Design the near half of a power tool's rear handle, a closed loop split on its middle plane. Datum: the lower of two 4 x 26 mm cross pins, x to the rear, z up. The second pin is at z = 57. Both sit in 8 mm wide lugs on the motor housing, a barrel of about 45 mm radius whose axis is at x = −52. Below z = −10 the gear case takes over on the same axis, up to 46 mm in radius.

The handle holds:
- a switch, 44 x 28 x 19, centred at (40, 26), with a trigger below and an 11 mm lock button at (47, 21) on this side;
- a capacitor, 8.5 x 26 x 16, at (14.5, 56);
- a potentiometer, 5.5 x 11 x 9.5, front face at x = 9.5, z = 26, 10 mm off the middle plane, with a 26 mm thumb wheel in front;
- a 7.8 mm cord leaving at x = 146, z = 34, to be clamped. Its rubber guard passes the wall with a 14.9 mm neck, behind which sits an 18.6 mm flange.

Mains wires run between the halves. A hand puts 250 N down at x = 90. Outdoor use; 3,000 a year.

Live wiring and a hand load call for a stiff insulating shell, so I mould it in flame-retardant PA6-GF30 with a 2.5 mm wall.

250 N at 90 mm, on pins 57 mm apart, is a 395 N couple. With the direct load, this half sees about 210 N at a pin. The pin bears on 9 mm of boss, so the pressure is under 6 MPa. The front edge is hollowed to sit on the motor barrel.

The grip is 16.5 mm deep in this half, so 33 mm when closed. Ribs notched to each outline hold switch and capacitor. They stop 4 mm short of the middle plane, which leaves a way for the wires. The potentiometer drops into a slot, and the wheel shows through a window in the side.

Six bosses take the closing screws in blind holes, so no screw breaks through this face. Short spigots on them line up the halves. A ribbed bed and two small bosses take the cord's clamp.

The part in FreeCAD (millimetres):

```python
"""Near handle, lying on its parting face: x runs to the rear, y up, and z out from the middle plane. The lower cross pin is at x = 75, y = 151."""

import FreeCAD as App
import Part
from FreeCAD import Vector
from math import cos, radians, tan

MODULE = 1
PINION_TEETH = 9
GEAR_TEETH = 35
HELIX = 17
MOTOR_X = round(MODULE * (PINION_TEETH + GEAR_TEETH) / 2 / cos(radians(HELIX)), 1)
CASE_R = 46
HOUSING_Z = 141
SEAM_Z = 258.5
HOUSING_R = 45.5
SEAM_R = 44
LUG_X, LUG_Z, LUG_W, LUG_PIN = 52, (151, 208), 8, (4, 26)  # carry the handle
WALL, BOX_HALF, GRIP_HALF, LOOP_HALF = 2.5, 21, 16.5, 17.5
BOX = [(56, 121), (85, 121), (85, 245), (56, 245)]
NOSE_X = 221
CORD_Z = 185
GRIP = [(75, 162.5), (185, 162.5, 300), (NOSE_X, 167.5), (NOSE_X, 199.8), (150, 205.8, 500), (98.7, 203.3, 11), (98.7, 240), (75, 240)]
LOOP = [(82.7, 92.5, 12), (147, 96.5, 440), (240, 124.5, 18), (207, 189, 3.8), (197.5, 189, 3.8), (221.5, 131.5, 7), (147, 109.3, 400), (95.3, 105.8, 3),
        (95.3, 117, 4.5), (91.7, 122, 3), (91.7, 156.4, 1.5), (137.5, 156.4, 4), (160, 188.5, 4), (128, 188.5, 30), (82.7, 182, 4)]
PAD = [(141, 158), (198.5, 158), (194, 181, 6), (156.5, 181, 4)]
FLANK = [(150, 182), (199.5, 182), (199.5, 188.5), (150, 188.5)]
NOSE_BAND = [(200.5, 186), (216, 165), (216, 210), (198, 210)]
STUDS = [(158.5 + 5.5 * k, 177.2) for k in range(6)] + [(161.3 + 5.5 * k, 173.4) for k in range(5)]
HANDLE_SCREWS = [(89.5, 227), (75, 135), (146, 193), (180, 191), (225.4, 134), (94, 100.2)]
PILOT_DEPTHS = (12.5, 18.4, 13.5, 13.5, 15, 15)
SWITCH_AT = (115, 177)
SWITCH = (44, 28, 19)
TRIGGER_W = 16
LOCK_AT = (122, 172)
LOCK_D = 11
LOCK_RING = 19
WHEEL_X = 71
WHEEL_Z = 177
WHEEL_Y = 10
WHEEL_D = 26
WHEEL_W = 10.5
WHEEL_FRAME, BOX_GROOVE = (75.3, WHEEL_Z, 13.4, 22, 1.5), (76, 146, 0.8, 36)
POT_X = 84.5
POT = (5.5, 11, 9.5)
CAPACITOR_AT, CAPACITOR = (89.5, 207), (8.5, 26, 16)
RIB_FROM = 4  # the wires pass between the two halves' ribs
CLAMP_X = 203
CLAMP_SPAN = 17
CLAMP_BORE = 6.8


def outline(points, z, inset=0):
    """A wire at z, inset from the counterclockwise (x, y) or (x, y, corner radius)."""
    up = Vector(0, 0, 1)
    corners = [Vector(p[0], p[1], z) for p in points]
    places = []
    for i, corner in enumerate(corners):
        before = up.cross((corner - corners[i - 1]).normalize())
        after = up.cross((corners[(i + 1) % len(corners)] - corner).normalize())
        miter = (before + after) * (1 / (1 + before.dot(after)))
        radius = points[i][2] if len(points[i]) > 2 else 0
        if radius:
            side = 1 if before.cross(after).z > 0 else -1
            centre = corner + miter * (side * radius)
            places.append([centre + n * (inset - side * radius) for n in (before, miter.normalize(), after)])
        else:
            places.append([corner + miter * inset])
    edges = []
    for i, place in enumerate(places):
        edges.append(Part.LineSegment(places[i - 1][-1], place[0]).toShape())
        if len(place) == 3:
            edges.append(Part.Arc(*place).toShape())
    return Part.Wire(edges)


def oblong(x, y, w, h, r=0):
    return [(x + i * w / 2, y + j * h / 2, r) for i, j in ((-1, -1), (1, -1), (1, 1), (-1, 1))]


def prism(points, z0, z1, taper=1, inset=0):
    """An outline at z0 that narrows by its taper on the way to z1."""
    narrowing = abs(z1 - z0) * tan(radians(taper))
    wires = [outline(points, z0, inset), outline(points, z1, inset + narrowing)]
    return Part.makeLoft(wires, True, True)


def peg(d, z0, z1, taper=1, at=(0, 0)):
    """A cone of diameter d at z0 that narrows by its taper on the way to z1."""
    height = abs(z1 - z0)
    end_r = d / 2 - height * tan(radians(taper))
    return Part.makeCone(d / 2, end_r, height, Vector(at[0], at[1], z0), Vector(0, 0, z1 - z0))


def along_x(d, x0, x1, y, z=0):
    """A cylinder from x0 to x1."""
    return Part.makeCylinder(d / 2, x1 - x0, Vector(x0, y, z), Vector(1, 0, 0))


def top_edges(body, axis):
    """The edges of the top face, sorted along an axis."""
    top = max(body.Faces, key=lambda face: face.CenterOfMass.z)
    return sorted(top.Edges, key=lambda edge: edge.CenterOfMass[axis])


def round_end(body, axis, radius):
    """Rounds the face farthest out along an axis, except at its lowest edge."""
    end = max(body.Faces, key=lambda face: face.CenterOfMass[axis])
    edges = sorted(end.Edges, key=lambda edge: edge.CenterOfMass.z)
    return body.makeFillet(radius, edges[1:])


def grip_body(inset=0):
    """The grip with its neck: round along top and bottom, with smaller radii at the two ends."""
    body = prism(GRIP, -(inset > 0), GRIP_HALF - inset, 1, inset)
    sides = top_edges(body, 0)[1:-1]
    sides.sort(key=lambda edge: edge.CenterOfMass.y)
    body = body.makeFillet(13 - inset, sides[:-1])
    for axis in (0, 1):
        body = round_end(body, axis, 4 - inset)
    return body


def handle_body(inset=0):
    box = prism(BOX, -(inset > 0), BOX_HALF - inset, 1, inset)
    edges = top_edges(box, 1)
    box = box.makeFillet(11 - inset, [edges[0], edges[-1]])
    box = round_end(box, 0, 3 - inset)
    loop = prism(LOOP, -(inset > 0), LOOP_HALF - inset, 1, inset)
    rim = top_edges(loop, 0)
    loop = loop.makeChamfer(0.7, rim) if inset else loop.makeFillet(3.2, rim)
    return box.fuse(grip_body(inset)).fuse(loop)


def saddle():
    """The motor housing and the gear case, on which the handle sits."""
    profile = [(0, 110), (CASE_R + 0.3, 110), (CASE_R + 0.3, HOUSING_Z), (HOUSING_R + 0.1, HOUSING_Z + 1), (SEAM_R + 0.1, SEAM_Z), (0, SEAM_Z)]
    wire = Part.makePolygon([Vector(MOTOR_X + r, y, 0) for r, y in profile + profile[:1]])
    return Part.Face(wire).revolve(Vector(MOTOR_X, 0, 0), Vector(0, 1, 0), 360)


def handle_notches():
    """Openings across the parting: for the trigger and the cord guard."""
    return [prism(oblong(SWITCH_AT[0] - 0.8, 159, 41.6, 12), TRIGGER_W / 2 + 0.4, -1, -1), along_x(15, NOSE_X - 6, NOSE_X + 2, CORD_Z)]


def handle_shell():
    ribs = []
    for (x, y), (w, h, t), spread, horn in ((SWITCH_AT, SWITCH, 14, 5), (CAPACITOR_AT, CAPACITOR, 0, 3)):  # crossed ribs, notched for what they hold
        crossed = prism(oblong(x, y + spread * 0.7, w + 2 * horn, 1.6), RIB_FROM, BOX_HALF, -0.5)
        for offset in {-spread, spread}:
            crossed = crossed.fuse(prism(oblong(x + offset, y, 1.6, h + 2 * horn), RIB_FROM, BOX_HALF, -0.5))
        ribs.append(crossed.cut(prism(oblong(x, y, w + 0.2, h + 0.2), t / 2 + 0.1, 0, -0.5)))
    for z in LUG_Z:
        at = (MOTOR_X + LUG_X, z)
        post = peg(8.6, LUG_W / 2 + 0.1, BOX_HALF, -0.5, at)
        post = post.cut(peg(LUG_PIN[0] + 0.05, LUG_PIN[1] / 2 + 0.2, 0, -0.3, at))
        ribs.append(post.cut(peg(3, 1, BOX_HALF - WALL, 0.5, at)))

    shell = handle_body()
    skin = grip_body(-0.4)
    for patch in (PAD, FLANK, NOSE_BAND):
        shell = shell.fuse(skin.common(prism(patch, 0, BOX_HALF, 2)))
    for at in STUDS:
        shell = shell.fuse(peg(3.6, GRIP_HALF - 0.7, GRIP_HALF + 0.9, 35, at))
    shell = shell.cut(handle_body(WALL).cut(ribs))
    for opening in (saddle(), *handle_notches()):
        shell = shell.cut(opening)
    return shell


def near_windows():
    return [peg(LOCK_D + 3, 9, BOX_HALF + 3, -1, LOCK_AT), along_x(WHEEL_D + 1, WHEEL_X - 0.5, WHEEL_X + WHEEL_W + 0.5, WHEEL_Z, WHEEL_Y)]


def screw_pilots():
    """Cored down to the wall, which lies lower where the grip is rounded."""
    return [peg(3.5, -1.5, depth, 0.5, at) for at, depth in zip(HANDLE_SCREWS, PILOT_DEPTHS)]


def clamp_screws():
    return [(CLAMP_X, CORD_Z + side * CLAMP_SPAN / 2) for side in (-1, 1)]


def make_near_handle():
    bosses = prism(oblong(CLAMP_X, CORD_Z, 2.4, CLAMP_SPAN), 0, BOX_HALF, -0.5)  # the cord's bed
    for at in HANDLE_SCREWS:
        bosses = bosses.fuse(peg(9.4, 0, BOX_HALF, -0.5, at))
    for at in clamp_screws():
        bosses = bosses.fuse(peg(5.9, 0, BOX_HALF, -0.5, at))
    bosses = bosses.cut(along_x(CLAMP_BORE, CLAMP_X - 5, CLAMP_X + 5, CORD_Z))
    bosses = bosses.fuse(prism(oblong(POT_X + 2.7, WHEEL_Z, 9.6, 15), WHEEL_Y - 3, BOX_HALF, -0.5))  # the potentiometer's slot

    half = handle_shell().fuse(bosses.common(handle_body(WALL / 2)))
    half = half.fuse(peg(LOCK_RING, LOOP_HALF - 0.5, LOOP_HALF + 2, 20, LOCK_AT))
    half = half.fuse(prism(oblong(*WHEEL_FRAME), BOX_HALF - 1, BOX_HALF + 0.4, 5))
    half = half.cut(prism(oblong(*BOX_GROOVE), BOX_HALF - 0.4, BOX_HALF + 1, -10))
    for at in HANDLE_SCREWS:
        half = half.fuse(peg(7, 0, -1.5, 1, at))
    for pilot in screw_pilots():
        half = half.cut(pilot)
    for at in clamp_screws():
        half = half.cut(peg(2.4, 0, 11, 0.5, at))
    half = half.cut(prism(oblong(POT_X + POT[0] / 2, WHEEL_Z, POT[0] + 0.1, POT[1] + 0.1), WHEEL_Y + POT[2] / 2 + 0.05, 0, -0.5))
    half = half.cut(prism(oblong(POT_X - 1, WHEEL_Z, 4, 7.2), WHEEL_Y + 3.6, 0, -0.5))
    for window in near_windows():
        half = half.cut(window)
    return half.removeSplitter()


result = make_near_handle()
Part.show(result)
```
